A hand-pushed drum lifter stands on two long legs, and each leg needs a stiffener along its top.

- The leg is a 75 mm deep, 50 mm wide tube with 5 mm walls and outer corners rounded at 8 mm. Measure from its rear end.
- Under the drum's weight, the front wheel pushes the leg up with 1,800 N at 2,226 mm. A brace holds the leg down at 550 mm.
- The stiffener stands with its inner face 15 mm outboard of the leg's centre line, so that it passes the brace.
- Its front end meets a plumb wheel housing at 2,111 mm. The leg falls 0.6 degrees toward that end and splays outward by 8 degrees, while the housing points straight ahead.
- It must cover the brace's foot and at least double the leg's bending stiffness there.
- Nothing may rise more than 100 mm above the leg, which runs under racks.
- Indoor use on floors that are sometimes wet.
- 400 a year.

The leg bends most at the brace: 1,800 N × 1,676 mm = 3.0 kN m. Metal far above the tube works hardest, so I stand a flat strip on edge. At 50 × 8 mm it makes the leg about 2.5 times as stiff and stays well within the 100 mm.

It is laser cut from S355 plate, 1,821 mm long, and starts 290 mm from the leg's rear end. Four feet, each 130 mm long, bear on the leg and take the welds. Between them the edge is relieved by 3 mm, so there is no continuous weld to pull the leg out of line. The leg's rounded corner begins 17 mm from its centre line, so a foot bears on only the inner 2 mm of its thickness, and its outer face stands 2.7 mm clear. The inner weld therefore has to carry the shear: 28 kN over the first foot's 130 mm is 77 MPa in a 4 mm fillet, which is low. The outer weld fills the gap and keeps the strip from tipping.

The strip is in compression. Its free spans are 434 mm long and held at both ends, so they would buckle sideways at about 230 MPa; the load brings about 70.

The front edge leans by 0.5 mm over its height, to stand plumb against the housing. It is cut square to the strip's faces, so the leg's splay leaves 1.1 mm open at the outer face for the weld to fill. The rear end slopes up over 45 mm, so the stiffness comes in gradually.

The part in FreeCAD (millimetres):

```python
"""Leg strip. x runs forward from the strip's own rear end, 290 mm ahead of the leg's; y runs up from the leg's top."""

from math import cos, radians, tan

import FreeCAD as App
import Part
from FreeCAD import Vector

TUBE_H = 75
CAP_T = 3
PLATE_T = 8
SPLAY = 8
FALL = 0.6
AXLE_X = 2207
HOOD_REAR = 115
LEG_LENGTH = (AXLE_X - HOOD_REAR - CAP_T) / cos(radians(SPLAY)) - TUBE_H / 2 * tan(radians(FALL))
STRIP_START, STRIP_H, STRIP_IN, STITCH, STITCHES = 290, 50, 15, 130, 4
STRIP_L = LEG_LENGTH - STRIP_START + STRIP_IN * tan(radians(SPLAY)) + 0.2

pitch = (STRIP_L - STITCH) / (STITCHES - 1)
outline = Part.makePolygon([
    Vector(0, 0, 0),
    Vector(STRIP_L, 0, 0),
    Vector(STRIP_L - STRIP_H * tan(radians(FALL)), STRIP_H, 0),
    Vector(45, STRIP_H, 0),
    Vector(0, 0, 0),
])
rib = Part.Face(outline).extrude(Vector(0, 0, PLATE_T))
corner = Vector(45, STRIP_H, PLATE_T / 2)
edge = min(rib.Edges, key=lambda e: e.CenterOfMass.distanceToPoint(corner))
rib = rib.makeFillet(15, [edge])

gaps = [
    Part.makeBox(pitch - STITCH, 6, PLATE_T, Vector(STITCH + i * pitch, -3, 0))
    for i in range(STITCHES - 1)
]

result = rib.cut(gaps)
Part.show(result)
```
